Needed: the turning end of a cable swivel for a pool robot, 5,000 a year. It grips an 8 mm lead, keeps water out and lets two 2 mm wires through to a slip ring. Heights along the axis, in mm.

- Slip ring rotor: Ø5.04, its end at 88, to turn with this part by a light push fit.
- Bearing: bore 12, from 85 to 90, with a 1 mm spacer below it and a 1.1 mm E-clip for a Ø9 groove below that.
- Rotary seal: for a Ø12 shaft, 92.6 to 99.6.
- Fixed cap: ends at 100, Ø27 there.
- Lead's gland, from the outer end inward: M16 × 1.5 screw reaching 9 deep; rubber seal Ø14.5 × 6.4, to squeeze to 6; ring Ø14 × 1; crimped ferrule Ø10 × 6, to be held against pull and push.
- Pull: 40 N, the weight of the cable.
- Chlorinated water.

The seal's lip needs a smooth, round track that doesn't corrode. Acetal gives it, and the whole track is moulded in one half of the tool, so no seam crosses it. Two jaws form the clip's groove.

The shaft is 12.06 mm at the bearing, a press fit, and widens slightly above it. A pull goes through clip and spacer into the bearing's inner ring. At the groove, 9 mm outside and 5 mm inside leave 44 mm²: 40 N gives 0.9 MPa.

The wide end starts at 100.8, clear of the cap, and ends at 125. From there the gland's pocket goes in: 8.5 mm of thread, tapped after moulding, then a smooth bore for seal and ring. The ring seats 16 mm deep, so the screw at full reach squeezes the seal to 6 mm. Behind it a 10.3 mm pocket shuts in the ferrule.

A ring-shaped hollow round the ferrule's pocket keeps the walls even.

CAD program (build123d, mm):

```python
"""Swivel nose. The turning end, with a gland. A pull on the lead goes by its ferrule, a thrust ring and the seal into the gland's screw, and by the clip and its shim into the bearing."""

import math
from build123d import *

SWIVEL_TOP = 92
SWIVEL_END = 130
GLAND_D = 16
GLAND_BORE = 14.5
GLAND_HEAD = 5
GLAND_THREAD = 8.5
GLAND_DEPTH = 15
FERRULE = (10, 6)
THRUST_RING = 1
CLIP_SHIM = 1


def tan(degrees):
    return math.tan(math.radians(degrees))


def outline(corners, at=0, inset=0, plane=Plane.XY):
    """A closed wire through corners (u, v, radius), moved in by inset, at a height above the plane."""
    points = [Vector(c[0], c[1], at) for c in corners]
    way = math.copysign(1, sum(a.cross(b).Z for a, b in zip(points, points[1:] + points[:1])))
    ends = []
    for k, p in enumerate(points):
        a, b = (p - points[k - 1]).normalized(), (points[(k + 1) % len(points)] - p).normalized()
        turn = math.atan2(a.cross(b).Z, a.dot(b))
        p += Vector(0, 0, way).cross(a + b) * (inset / (1 + a.dot(b)))
        r = corners[k][2] if len(corners[k]) > 2 else 0
        if r:
            r = max(r - inset * math.copysign(1, turn * way), 0.3)
            leg = r * math.tan(abs(turn) / 2)
            ends.append((p - a * leg, p + (b - a).normalized() * (r / math.cos(turn / 2) - r), p + b * leg))
        else:
            ends.append((p,))
    edges = []
    for here, there in zip(ends, ends[1:] + ends[:1]):
        edges += [Edge.make_three_point_arc(*here)] if len(here) > 1 else []
        edges.append(Edge.make_line(here[-1], there[0]))
    return Wire(edges).transform_shape(plane.reverse_transform)


def turned(section, plane=Plane.XY):
    """A section (radius, height, corner radius) revolved about the plane's normal."""
    return Solid.revolve(Face(outline(section, plane=Plane.XZ)), 360, Axis.Z).transform_shape(plane.reverse_transform)


def gland_pocket(mouth, way):
    """From its mouth inward: the tapped length, a smooth bore for the seal and the thrust ring, and a pocket that shuts the lead's ferrule in against pull and push."""
    seat, pocket = GLAND_DEPTH + THRUST_RING, FERRULE[0] / 2 + 0.15
    section = [(GLAND_D / 2, 0), (GLAND_D / 2, GLAND_THREAD), (GLAND_BORE / 2, GLAND_THREAD), (GLAND_BORE / 2 - (seat - GLAND_THREAD) * tan(0.6), seat), (pocket + 0.1, seat), (pocket, seat + FERRULE[1])]
    return [(r, mouth + way * depth) for r, depth in reversed(section)]


top, mouth = SWIVEL_TOP, SWIVEL_END - GLAND_HEAD
groove, seat = top - 7.05 - CLIP_SHIM, mouth - GLAND_DEPTH - THRUST_RING
with BuildPart() as nose:
    add(turned([(0, top - 14), (5.4, top - 14), (5.95, top - 13), (5.95, groove - 1.15), (4.5, groove - 1.15), (4.5, groove), (5.95, groove), (6.03, groove + CLIP_SHIM), (6.03, top - 2), (6.13, top + 8.1), (7.3, top + 8.8), (7.45, seat - 2.4),
                (9.6, seat - 2.4), (9.8, top + 8.8), (12, top + 8.8), (10.8, mouth, 0.8), (0, mouth)]))
    add(turned([(0, top - 14), (2.7, top - 14), (2.5, top - 11.5), (2.5, top - 4), (2.35, top + 7), (2.35, seat - FERRULE[1]), *gland_pocket(mouth, -1), (0, mouth)]), mode=Mode.SUBTRACT)

result = nose.part
```
